- Closes the water filler under a toy's head; a child opens it by hand and must not lose it.
- Datum: the filler's axis at the underside's outer face, z up into the toy.
- Filler: 5.2 mm bore with a small lead-in, in a neck 7.6 mm across that ends at z = 0.
- Vent: a 0.9 mm groove runs down the bore and across the neck's end into a sunken ring, 10.6 mm across, round the neck. It must stay open to the air there.
- A 2.3 mm hole for a tether goes through the 2 mm thick underside at x = 3.8, y = -17.
- The floor is at z = -14.
- Holds about 2 ml of tap water, without pressure, also when the toy is tipped.
- Must come out and go back hundreds of times.
- 100,000 a year.

A soft part can seal, stretch and hold itself in one piece, so plug, strap and anchor are a single silicone moulding.

- The stub is 5.9 mm across and 3 mm long. In the 5.2 mm bore it is squeezed by 12%, which closes the bore all round but for the vent groove and holds the plug by friction. Whether that groove drips must be tested. A 0.6 mm chamfer starts it.
- The flange is 9 mm across and 1 mm thick. It stops the plug, yet ends inside the 10.6 mm ring, so the vent still reaches the air.
- A fin, 6.4 mm long and 1.8 thick, gives fingers something to pinch. It reaches z = -5, well clear of the floor.
- A strap 2.6 mm wide leads to the tether hole. There a 2.2 mm stem passes the wall and ends in a tapered bead 3.2 mm across. The bead squeezes in through the 2.3 mm hole and resists being pulled back.

The model, in OpenSCAD:

```openscad
/* Fill plug. It stays on the belly by a strap with a bead. */

$fn = 96;
eps = 0.01;

WALL = 2;
FILL_X = -26.4;
PLUG_D = 5.9;
PLUG_FLANGE = 9;
PLUG_GRIP = [6.4, 1.8, 5];
PLUG_ANCHOR = [-22.6, -17];
ANCHOR_D = 2.2;

anchor = [PLUG_ANCHOR[0] - FILL_X, PLUG_ANCHOR[1]];
long = PLUG_GRIP[0];
thick = PLUG_GRIP[1];
high = PLUG_GRIP[2];
stub_h = 3;
stub_chamfer = 0.6;

// A slot with round ends centred on a and b.
module slot(a, b, d) {
    hull()
        for (p = [a, b])
            translate(p) circle(d = d);
}

// A body of revolution about z from its (radius, z) corners.
module turned(profile) {
    rotate_extrude() polygon(profile);
}

module plug() {
    translate([0, 0, -1])
        linear_extrude(1) {
            circle(d = PLUG_FLANGE);
            slot([0, 0], anchor, 2.6);
            translate(anchor) circle(2.4);
        }

    // fin to pinch it by
    translate([0, 0, -high])
        linear_extrude(high)
            slot([-(long - thick) / 2, 0], [(long - thick) / 2, 0], thick);

    // squeezed 12% in the neck
    turned([
        [0, -eps],
        [PLUG_D / 2, -eps],
        [PLUG_D / 2, stub_h - stub_chamfer],
        [PLUG_D / 2 - stub_chamfer, stub_h],
        [0, stub_h]
    ]);

    translate(anchor)
        turned([
            [0, -eps],
            [ANCHOR_D / 2, -eps],
            [ANCHOR_D / 2, WALL + 0.05],
            [1.6, WALL + 0.05],
            [1.6, WALL + 0.4],
            [0.7, WALL + 1.6],
            [0, WALL + 1.6]
        ]);
}

plug();
```
